Three swinging arms carry the wheels of a 660 kg cart, and each needs a hub to turn on its pin. The arm is 12 mm S355 plate, and the hub becomes part of it for good.

The pin is 30 mm in diameter and stands out from a boss on the frame. Two bought flanged bushes run on it, one from each end of the hub: outside 34 mm, length 16 mm with the flange, flange 42 mm across and 2 mm thick, with a small bend under it. The flanges take the side loads.

From the boss's face, 85 mm is free along the pin for flanges, hub and the pin's 14 mm head. The pivot carries up to 4 kN, a little to one side, so the arm also tries to tilt. It swings 3 degrees each way on indoor floors. We need 600 a year.

A tilting load wants the bushes far apart, and the free length allows that. At 45 mm long, the hub puts the middles of their sleeves 31 mm apart. With 14 mm of each bush in the bore, the mean pressure is 4,000 / (2 × 30 × 14) = 4.8 MPa.

The outside is 44 mm, just over the 42 mm flange, so the flange is backed to its edge. That leaves a 5 mm wall round the 34 mm bore.

Each end of the bore has a 2 mm chamfer. Without it, the bend under the bush's flange would ride on the corner and the flange wouldn't seat. Outside edges get 0.5 mm.

The hub is turned from S355 bar, which welds to the arm without trouble. Welding distorts a thin wall, so the bush seat is bored to size afterwards, in one pass through both ends, which keeps the two bushes in line.

CAD program (FreeCAD, mm):

```python
"""Pivot hub."""

import FreeCAD as App
import Part
from FreeCAD import Vector

HUB_D = 44
HUB_L = 45
PIVOT_BUSH_D = 34
PIVOT_BUSH_T = 2
BREAK = 0.5


def rims(part, d):
    """The round edges with this diameter."""
    round_edges = [e for e in part.Edges if isinstance(e.Curve, Part.Circle)]
    return [e for e in round_edges if abs(2 * e.Curve.Radius - d) < 0.005]


hub = Part.makeCylinder(HUB_D / 2, HUB_L)
hub = hub.cut(Part.makeCylinder(PIVOT_BUSH_D / 2, HUB_L + 2, Vector(0, 0, -1)))
hub = hub.makeChamfer(PIVOT_BUSH_T, rims(hub, PIVOT_BUSH_D))  # clears the bend of the bush's flange
hub = hub.makeChamfer(BREAK, rims(hub, HUB_D))

result = hub
Part.show(result)
```
